The front skirt of a robot's base is its bumper: it slides 3 mm back when touched. This cleat guides the rear end of the skirt's right leg.

Sizes are in mm, outward from the robot's centre plane, from the axle line and from the floor.
- Skirt: its inner face is about 250 out near the axle and curves in to about 247 at 59 ahead. The leg ends 3.5 ahead of the axle.
- Guide: a shoulder screw, 5 diameter and 6 long, stands outward from a fixed face 238 out, 18 behind the axle and 88 up. Its head is 9 across.
- Behind the axle a fixed rear skirt covers the screw, its inner face also about 250 out.
- A spring presses the skirt forward with 9 N; this cleat and its twin on the left stop it there.
- Back stop: after 3 of travel the skirt meets the frame 212 ahead of the axle, over the middle 140 of its width. Guides there leave it 0.4 to each side.
- It must slide freely, without lubrication.
- 200 a year.

One end must follow a curved shell and the other must be a flat slide, so I print it in PA12 powder. The nylon also slides dry on the steel shoulder.

The front end is a pad, 54 mm long and 20 mm high, shaped to the skirt's inside with 0.2 mm left for adhesive. From there an arm reaches back behind the fixed skirt to 28 mm behind the axle.

Room across is short: the arm runs on the 6 mm shoulder between fixed face and screw head. I make it 5.2 mm thick, which leaves 0.4 mm on each side.

The slot is 9.4 mm long and 5.4 mm high. At rest its rear end lies against the shoulder and takes the spring's force, 4.5 N for each leg. After 3 mm of travel 1.4 mm is still free at the other end, so a blow on the middle of the skirt doesn't reach this slot.

A blow on the right corner doesn't either, but it needs more of that room. The skirt then turns about the end of its back stop, 171 mm inward of this arm. The play of 0.4 mm at the front guides and 0.4 mm here, over about 240 mm, lets the arm go 0.8 / 240 x 171 = 0.6 mm further back. A slot of 8.4 mm would be 0.2 mm too short for that, and the shoulder screw would take part of the blow. So I make it 1 mm longer toward the front, which leaves 0.8 mm free even then. The twin is this cleat's mirror image and has the same slot.

CAD program (CadQuery, mm):

```python
"""Right leg cleat."""

import math
import cadquery as cq

WALL = 3
SEAM = 1
BOND = 0.2
BULGE = 0.094  # how far the corners of a section stand out beyond an ellipse
BASE = [  # z, half width, front y, rear y
    (-10, 243, -222, 222), (27, 248, -226, 226), (90, 253, -230, 230), (170, 255, -230, 230), (255, 252, -223, 223), (295, 249, -218, 218)]
BUMP, BUMPER_PLAY = 3, 0.4
LEG_TURN = 1  # more room in the slot, for a blow on a corner turns the skirt and takes the leg further back
LEG_Z, LEG_H, LEG_PAD_L, LEG_SCREW_Y = 88, 20, 54, 18  # the shoulder screws lie behind the rear skirt
SHANK_D, SHANK_L = 5, 6  # shoulder screw M4
FLANK_RAIL_OUT = 238


def row_at(rows, z):
    """The sizes at height z, on a smooth curve through the rows."""
    k = min(max(sum(r[0] <= z for r in rows) - 1, 0), len(rows) - 2)
    before, a, b, after = rows[max(k - 1, 0)], rows[k], rows[k + 1], rows[min(k + 2, len(rows) - 1)]
    step = b[0] - a[0]
    t = (z - a[0]) / step
    return [(1 + 2 * t) * (1 - t) ** 2 * a[i] + t * t * (3 - 2 * t) * b[i]
            + step * t * (1 - t) * ((1 - t) * (b[i] - before[i]) / (b[0] - before[0]) - t * (after[i] - a[i]) / (after[0] - a[0])) for i in range(1, len(a))]


def skin_point(rows, turn, z):
    """The skin at height z, turn degrees round from the front."""
    half, front, rear = row_at(rows, z)
    t = math.radians(turn)
    full = 1 + BULGE * math.sin(2 * t) ** 2
    return cq.Vector(half * full * math.sin(t), (front + rear) / 2 - (rear - front) / 2 * full * math.cos(t), z)


def under_skin(rows, turn, z, depth):
    """The point at height z that lies depth under the skin."""
    along = skin_point(rows, turn + 0.1, z) - skin_point(rows, turn - 0.1, z)
    up = skin_point(rows, turn, z + 1) - skin_point(rows, turn, z - 1)
    outward = along.cross(up).normalized()
    level = cq.Vector(outward.x, outward.y, 0)
    return skin_point(rows, turn, z) - level * (depth / level.dot(level))


def steps(first, last, count):
    return [first + (last - first) * k / count for k in range(count + 1)]


def loop(points):
    """A closed spline."""
    knots = steps(0, 1, len(points))
    return cq.Wire.assembleEdges([cq.Edge.makeSpline(points, periodic=True, parameters=knots)])


def skin(rows, depth):
    """The base as one solid, depth under the outside."""
    turns = steps(180, 540, 32)[:-1]
    return cq.Solid.makeLoft([loop([under_skin(rows, t, z, depth) for t in turns]) for z in steps(rows[0][0], rows[-1][0], 8)])


def box(low, high):
    """A box from corner to corner."""
    return cq.Workplane("XY", origin=low).box(*(b - a for a, b in zip(low, high)), centered=False)


LEG_LOW, LEG_TOP = LEG_Z - LEG_H / 2, LEG_Z + LEG_H / 2

# its arm reaches back behind the rear skirt, between the fixed face and the screw's head
inner, end, travel = FLANK_RAIL_OUT + BUMPER_PLAY, -BUMP - 2 * SEAM, BUMP + BUMPER_PLAY + LEG_TURN
slot_l = SHANK_D + travel

pad = box((inner, end - LEG_PAD_L, LEG_LOW), (270, end, LEG_TOP)).intersect(cq.Workplane(obj=skin(BASE, WALL + BOND)))
arm = box((inner, end, LEG_LOW), (FLANK_RAIL_OUT + SHANK_L - BUMPER_PLAY, LEG_SCREW_Y + LEG_H / 2, LEG_TOP))
slot = (
    cq.Workplane("YZ", origin=(inner, LEG_SCREW_Y + SHANK_D / 2 - slot_l / 2, LEG_Z))
    .slot2D(slot_l, SHANK_D + BUMPER_PLAY)
    .extrude(SHANK_L)
)
left_leg_cleat = pad.union(arm).cut(slot)

result = left_leg_cleat.mirror("YZ")
```
